We raise the grinder's head by turning a nut on a screw that rises with it. This part is the wheel on that nut, driven 40:1 by a worm.

The datum is a shoulder on the nut, 104 mm across. Above it the seat is 80 mm in diameter, with a key 22 mm wide that stands 3.5 mm proud. The upper thrust bearing's washer sits 36 mm above the shoulder. The worm's axis is 18 mm above the shoulder and 104 mm from the nut's axis. The worm is nitrided steel, single start, right hand, module 4, on a 48 mm pitch diameter. The case is bored 180 mm and packed with grease.

In rapid travel the worm turns at 1,700 rpm. If the head is driven onto its lower stop, the screw sees 55 kN. The wheel then carries about 230 N m, and passes the 55 kN from shoulder to bearing. Make 25 a year.

In rapid travel the worm's thread slides at π × 0.048 × 1,700 / 60 = 4.3 m/s, so the wheel is CuSn12 bronze against the hard steel worm. It is turned from cast tube and its keyway broached; throat and teeth are then milled on a five-axis machine.

The ratio gives 40 teeth and a 160 mm pitch diameter. The outside is 172 mm, which leaves 4 mm all round in the case. In the middle a throat brings the tips down to 168 mm. It wraps the teeth round the worm, so that they bear along lines and not at points. At 230 N m the teeth carry 230 / 0.08 = 2.9 kN.

The wheel is 36 mm wide and fills the space between shoulder and bearing, so no spacer is needed and its middle lies on the worm's axis. The 55 kN presses its end on about 2,830 mm² of shoulder, at 19 MPa. The 80 mm bore has 1 mm lead-ins, and its keyway clears the key's top by 0.3 mm.

CAD program (CadQuery, mm):

```python
"""Worm wheel, about the nut's axis. Heights count from the machine's floor: the nut's shoulder is at z = 1400."""

import math
import cadquery as cq

WORM_X, WORM_Z = 2082, 1418
WORM_M = 4
WORM_D = 48
WORM_TEETH = 40
WORM_FACE = 36
FEED_X = WORM_X - (WORM_D + WORM_M * WORM_TEETH) / 2
B51216 = (80, 115, 28)

KEYS = {80: (22, 9, 5.5)}  # DIN 6885: wide, high, deep

WORM_CENTRES, WORM_WHEEL_D = WORM_X - FEED_X, WORM_M * (WORM_TEETH + 3)


def wheel_gap(h):
    """A tooth gap of the worm wheel at the height h over the worm's axis: the room that the thread sweeps as the two turn."""
    root = WORM_CENTRES - math.sqrt((WORM_D / 2 + 1.25 * WORM_M) ** 2 - h ** 2)

    def swept(r, turn, side):
        off = WORM_CENTRES - r * math.cos(turn)
        flank = side * (math.pi * WORM_M / 2 - worm_gap(math.hypot(off, h)) + 0.2) + WORM_M / 2 * math.atan2(h, off)
        return side * (turn - (r * math.sin(turn) - flank) / (WORM_M * WORM_TEETH / 2))

    def corner(r, side):
        widest = max(swept(r, math.acos(root / r) * k / 20, side) for k in range(-20, 21))
        return r * math.cos(widest), side * r * math.sin(widest)

    radii = [root + 0.1 + (WORM_WHEEL_D / 2 + 0.5 - root) * share for share in (0, 0.1, 0.3, 0.6, 1)]
    lead, trail = ([corner(r, side) for r in radii] for side in (1, -1))
    return (
        cq.Workplane("XY", origin=(0, 0, WORM_Z + h))
        .spline(trail)
        .lineTo(*lead[-1])
        .spline(lead[::-1])
        .close()
        .val()
    )


def worm_wheel_blank():
    return (
        cq.Workplane("XY", origin=(0, 0, WORM_Z - WORM_FACE / 2))
        .circle(WORM_WHEEL_D / 2)
        .circle(B51216[0] / 2)
        .extrude(WORM_FACE)
        .faces("|Z")
        .edges(cq.selectors.RadiusNthSelector(0))
        .chamfer(1)
    )


def worm_gap(r):
    """Half the width of the worm's groove at a radius."""
    return math.pi * WORM_M / 4 + 0.1 + (r - WORM_D / 2) * math.tan(math.radians(20))


gap = cq.Solid.makeLoft([wheel_gap(k * (WORM_FACE + 1) / 6) for k in range(-3, 4)])
gaps = (
    cq.Workplane("XY")
    .polarArray(0, 180 / WORM_TEETH, 360, WORM_TEETH)
    .eachpoint(lambda loc: gap.moved(loc))
)

throat = (
    cq.Workplane("XZ", origin=(0, 0, WORM_Z))
    .moveTo(WORM_CENTRES, 0)
    .circle(WORM_D / 2 - WORM_M)
    .revolve(360, (0, 0), (0, 1))
)

key_wide, key_high, key_deep = KEYS[B51216[0]]
keyway = (
    cq.Workplane("XY", origin=(B51216[0] / 2 - key_deep, 0, WORM_Z))
    .box(key_high + 0.3, key_wide, WORM_FACE, centered=(False, True, True))
)

result = worm_wheel_blank().cut(throat).cut(gaps).cut(keyway)
```
